- Carries a 3.2 kg transformer on a panel or on a 35 mm rail, 7.5 or 15 mm deep, with lips of 1 or 1.5 mm.
- Datum: centre of the core in plan, z = 0 at the panel, front towards −y.
- Core: flat underside at z = 7, 96 mm along x and 54 mm along y. It is steel and can be welded at its x = ±48 faces.
- Panel: M5 screws at x = ±42, y = ±40.
- Rail: face at z = 4.78, edges at y = −17.25 and 17.75. Its front lip is held by a plastic latch that slides 3.2 mm along y. Its body is 14.4 mm wide; wings reach x = ±8.95, with undersides at z = 2.31, between y = −24.5 and −17.75.
- The latch's barb, 2.6 mm wide with its top at z = 6.18, needs a stop edge at y = −17.75.
- Two springs, 2.8 mm across, at x = ±4.6, z = 3.15, push on a seat at y = −28.48 with up to 21 N together.
- Worst load: 100 N at the unit's top puts 290 N on one rail lip.
- Dry cabinet; 20,000 a year.

The plate must be foot, rail hook and latch guide within 7 mm of height. At this volume a progressive die makes all of it from galvanised DX51D strip, 1.52 mm thick, with one inside bend radius of 1.25 mm.

Legs slope down at 45° to feet with 5.8 × 8 mm slots. Four pads reach out to x = ±48, where edge welds hold the core. Two hooks, each 20 mm wide, are lanced from the deck for the rear lip. Their 50° slope draws thin and thick lips against two beads 0.7 mm high.

Two lanced guides, 5.75 mm wide, carry the latch's wings. A window gives its barb the stop edge, and a bent lip in front seats the springs. Pressed bridges keep the rail from leaving the hooks.

The guides are the weak point. By estimate they yield from about 75 N at the top, so the 290 N case is not met on the rail; there the feet must be screwed down.

The part in build123d (millimetres):

```python
"""Foot plate."""

from math import atan2, radians, tan
from build123d import *

CORE_W = 96
STACK = 54
CORE_Z = 7
PLATE_T, PLATE_R = 1.52, 1.25
DECK_Z, DECK_MID = CORE_Z - PLATE_T, CORE_Z - PLATE_T / 2
DECK_X, DECK_Y = 42, STACK / 2
WELD_PADS = [(-DECK_Y, -13.5), (-4, 12)]  # their edges as before the weld rounds them
FOOT_IN, FOOT_NECK, FOOT_OUT = 18, 46, CORE_W / 2
FOOT_HEEL, FOOT_TOE, FOOT_CHAMFER = 33.4, 46.6, 1.2
FLARE, FLARE_R = (2.6, 6.8), 4  # where a leg widens, measured down its slope
PILOT_D = 6
SLOT_W, SLOT_L, SLOT_X, SLOT_Y = 5.8, 8, 42, 40  # for M5 screws
LEG_PATH = [(DECK_Y - 1, DECK_MID), (DECK_Y, DECK_MID), (DECK_Y + DECK_Z, PLATE_T / 2), (FOOT_TOE, PLATE_T / 2)]
EAR_X, EAR_Y, LIP_X, LIP_Z = 16.2, -30, 9, 2.5  # ears narrowed for the punch beside the legs
LIP_ROOT = EAR_Y + PLATE_T + PLATE_R
LIP_PATH = [(-DECK_Y, DECK_MID), (EAR_Y + PLATE_T / 2, DECK_MID), (EAR_Y + PLATE_T / 2, LIP_Z)]
RAIL_W = 35
RAIL_Y, RAIL_SLOT, RAIL_CATCH = 35.5 / 2, 1.95, 1.9
BEAD_X, BEAD_L, BEAD_W, BEAD_R, BEAD_H = 36, 38, 3, 1, 0.7  # the rail lies on two beads, which give the feet room to tilt
RAIL_EDGE = RAIL_Y - RAIL_W
STOP_X, STOP_L, STOP_W, STOP_H = 24, 12, 3, 2.1  # bridges that keep the rail in the hooks
GUIDE_Y, GUIDE_ROOT, GUIDE_TIP, GUIDE_Z, GUIDE_ANGLE = -25.2, 13.2, 7.45, 1.5, 54
GUIDE_END = RAIL_EDGE - RAIL_CATCH - 0.3  # leaves the rail room to unhook
GUIDE_PATH = [(GUIDE_ROOT + 2, DECK_MID), (GUIDE_ROOT, DECK_MID),
              (GUIDE_ROOT - (DECK_MID - GUIDE_Z) / tan(radians(GUIDE_ANGLE)), GUIDE_Z), (GUIDE_TIP, GUIDE_Z)]
WEDGE = 50  # slope in the hooks and on the slider's nose, which draws the rail's lips onto the beads
HOOK_X, HOOK_W, HOOK_ROOT, HOOK_DROP = 19, 20, 20.8, PLATE_T + BEAD_H + RAIL_SLOT
HOOK_PATH = [(HOOK_ROOT + 2, DECK_MID), (HOOK_ROOT, DECK_MID),
             (HOOK_ROOT - HOOK_DROP / tan(radians(WEDGE)), DECK_MID - HOOK_DROP), (RAIL_Y - RAIL_CATCH, DECK_MID - HOOK_DROP)]
BARB_WINDOW = (-1.9, -23.4, 1.9, -RAIL_Y)
K_FACTOR = 0.38


def outline(*points):
    """A face within these corners, whichever way round they run."""
    face = Face(Wire.make_polygon(points))
    return face if face.normal_at().Z > 0 else Face(Wire.make_polygon(points[::-1]))


def rect(u0, v0, u1, v1):
    return outline((u0, v0), (u1, v0), (u1, v1), (u0, v1))


def strip(path, thickness, radius):
    """Section of a bent strip, from the corners of its middle line and its inside radius."""
    with BuildSketch() as section:
        with BuildLine():
            FilletPolyline(*path, radius=radius + thickness / 2)
        trace(line_width=thickness)
    return section.sketch


def lanced(path):
    """Root and far edge of the opening that a joggled tab leaves in the foot plate."""
    a = atan2(path[1][1] - path[2][1], path[1][0] - path[2][0])
    setback = (PLATE_R + PLATE_T / 2) * tan(a / 2)
    root = path[1][0] + setback
    length = Wire.make_polygon(path[1:], close=False).length - 3 * setback + 2 * a * (PLATE_R + K_FACTOR * PLATE_T)
    return root, root - length


slope = Plane((0, *LEG_PATH[1]), x_dir=(1, 0, 0), z_dir=(0, 1, 1))
with BuildPart() as plate:
    # a leg at 45 degrees that widens into a slotted foot, front and rear
    with BuildSketch(Plane.YZ.offset(FOOT_IN)):
        add(strip(LEG_PATH, PLATE_T, PLATE_R))
    extrude(amount=FOOT_OUT - FOOT_IN)
    with BuildSketch() as plan:
        add(outline((FOOT_IN, 0), (FOOT_NECK, 0), (FOOT_NECK, FOOT_HEEL), (FOOT_OUT, FOOT_HEEL + FOOT_CHAMFER),
                    (FOOT_OUT, FOOT_TOE), (FOOT_IN, FOOT_TOE)))
        chamfer(plan.vertices().group_by(Axis.Y)[-1], FOOT_CHAMFER)
        with Locations((SLOT_X, SLOT_Y)):
            SlotOverall(SLOT_L, SLOT_W, rotation=90, mode=Mode.SUBTRACT)
    extrude(amount=CORE_Z, mode=Mode.INTERSECT)
    with BuildSketch(slope) as neck:
        add(outline((DECK_X, -3), (DECK_X, FLARE[0]), (FOOT_NECK, FLARE[1]), (FOOT_NECK, -3)))
        fillet(neck.vertices().sort_by_distance((DECK_X, FLARE[0]))[0], FLARE_R)
    extrude(amount=3, both=True, mode=Mode.SUBTRACT)
    mirror(about=Plane.XZ)
    # deck with weld pads, an ear and the openings of the lanced tabs
    (guide_root, guide_edge), (hook_root, hook_edge) = lanced(GUIDE_PATH), lanced(HOOK_PATH)
    with BuildSketch(Plane.XY.offset(DECK_Z)):
        add([rect(0, 1 - DECK_Y, DECK_X, DECK_Y - 1), rect(0, LIP_ROOT, EAR_X, 0), rect(LIP_X, EAR_Y, EAR_X, 0)])
        add([rect(DECK_X, y0, FOOT_OUT, y1) for y0, y1 in WELD_PADS])
        add([rect(guide_edge, GUIDE_Y, guide_root, GUIDE_END), rect(*BARB_WINDOW),
             rect(HOOK_X - HOOK_W / 2, hook_edge, HOOK_X + HOOK_W / 2, hook_root)], mode=Mode.SUBTRACT)
        Circle(PILOT_D / 2, mode=Mode.SUBTRACT)
    extrude(amount=PLATE_T)
    # lip that seats the springs, guide for the slider, fixed rail hook; their sheared slits have no width
    for plane, path, width in ((Plane.YZ, LIP_PATH, LIP_X), (Plane.XZ.offset(-GUIDE_END), GUIDE_PATH, GUIDE_END - GUIDE_Y),
                               (Plane.YZ.offset(HOOK_X - HOOK_W / 2), HOOK_PATH, HOOK_W)):
        with BuildSketch(plane):
            add(strip(path, PLATE_T, PLATE_R))
        extrude(amount=width)
    # bridge pressed down as a stop for the rail's front lip, and bead as its seat
    for z, mode in ((DECK_Z, Mode.ADD), (CORE_Z, Mode.SUBTRACT)):
        with BuildSketch(Plane.XZ.offset(RAIL_Y)):
            with Locations((STOP_X, z - STOP_H / 2)):
                Trapezoid(STOP_L, STOP_H, 45, rotation=180)
        extrude(amount=STOP_W, mode=mode)
        with BuildSketch(Plane.XY.offset(z)):
            with Locations((BEAD_X, 0)):
                RectangleRounded(BEAD_W + 2 * BEAD_H, BEAD_L + 2 * BEAD_H, BEAD_R + BEAD_H)
        extrude(amount=-BEAD_H, taper=45, mode=mode)
    split(bisect_by=Plane.YZ)
    mirror(about=Plane.YZ)

result = plate.part
```
